- Connects the piston rod of a balancing cylinder to the swinging link of a robot arm.
- Datum: centre of the link's 40 mm pin.
- Bearing on that pin: 40 × 68 × 38 mm, must be held endwise.
- Rod: 40 mm, its shoulder 80 mm from the datum, with an M24 × 2 thread that reaches 28 mm further in.
- The eye sits in a fork with at least 50 mm between its cheeks.
- Pull: 30 kN, always in the same sense; the eye swings about 160° on the pin over the arm's full range.
- Outdoor-grade dirt and hose water.
- Yearly need: 2,000.

A steady 30 kN pull has to go from a round thread into a flat ring without a notch. A sand casting in ductile iron can be shaped for that at no extra cost, and only the bore, the neck's face and the thread are cut.

The ring is 92 mm across and 46 wide, which leaves at least 2 mm on each side in the fork. Beside the bearing its two sections, 11.4 thick on average, carry 30,000 / (2 × 11.4 × 46) = 29 MPa. The neck starts 42 mm across at the rod and widens to 68 in the plane of the ring, so the load spreads before it reaches the bore.

The thread is tapped 32 deep and drilled 36. The program ends the hole flat, 10 mm in front of the bearing seat; the 118° point of the 22 mm drill goes 6.6 further and leaves 3.4 mm of iron at its tip. That is enough, as the pull bears on the far side of the bore. The bearing stands against a lip on one side of the bore, and a snap ring holds it on the other.

The part in CadQuery (millimetres):

```python
"""Rod eye."""

import math
import cadquery as cq

DRAFT = 1.5
LEAD = 0.8  # lead-in chamfer of seats and spigots
EYE_BORE, EYE_WIDE = 68, 38
ROD_D = 40
ROD_THREAD = (24, 2)
ROD_EYE_D = 92
ROD_NECK = 80
PISTON_LONG = 28
GROOVE_D, RING_THICK = 69.2, 1.5  # snap ring type SB
ROD_EYE_HALF = 23
FLARE_WIDE, FLARE_LONG = 68, 50  # of the rod eye's neck


def eye_ring(d, half):
    rim = d / 2 - half * math.tan(math.radians(2 * DRAFT))
    return (
        cq.Workplane("XZ")
        .polyline([(0, -half), (rim, -half), (d / 2, 0), (rim, half), (0, half)])
        .close()
        .revolve(360, (0, 0, 0), (0, 1, 0))
        .faces("<Z or >Z")
        .edges()
        .fillet(4)
    )


def rod_eye_skin():
    """Its neck widens into the ring."""
    neck = ROD_D / 2 + 1
    flare = (
        cq.Workplane("YZ", origin=(-ROD_NECK, 0, 0))
        .circle(neck)
        .workplane(offset=FLARE_LONG)
        .ellipse(FLARE_WIDE / 2, neck)
        .loft()
    )
    return eye_ring(ROD_EYE_D, ROD_EYE_HALF).union(flare)


# way of the pin
pin_way = (
    cq.Workplane("XY")
    .workplane(offset=-ROD_EYE_HALF - 0.5)
    .circle((EYE_BORE - 5) / 2)
    .extrude(2 * ROD_EYE_HALF + 0.5)
)

# bearing seat
bearing_seat = (
    cq.Workplane("XY")
    .workplane(offset=-EYE_WIDE / 2)
    .circle(EYE_BORE / 2)
    .extrude(EYE_WIDE / 2 + ROD_EYE_HALF)
)

# snap ring groove
snap_groove = (
    cq.Workplane("XY")
    .workplane(offset=EYE_WIDE / 2)
    .circle(GROOVE_D / 2)
    .extrude(RING_THICK + 0.1)
)

# tap and drill each go two pitches further than the rod
thread_d, pitch = ROD_THREAD
tapped = PISTON_LONG + 2 * pitch
drilled = tapped + 2 * pitch
rod_end = cq.Workplane("YZ", origin=(-ROD_NECK, 0, 0))
rod_thread = (
    rod_end.circle(thread_d / 2)
    .extrude(tapped)
    .union(rod_end.circle((thread_d - pitch) / 2).extrude(drilled))
)

eye = (
    rod_eye_skin()
    .cut(pin_way)
    .cut(bearing_seat)
    .faces(">Z")
    .edges(cq.selectors.RadiusNthSelector(0))
    .chamfer(LEAD)
    .cut(snap_groove)
    .cut(rod_thread)
)

result = eye
```
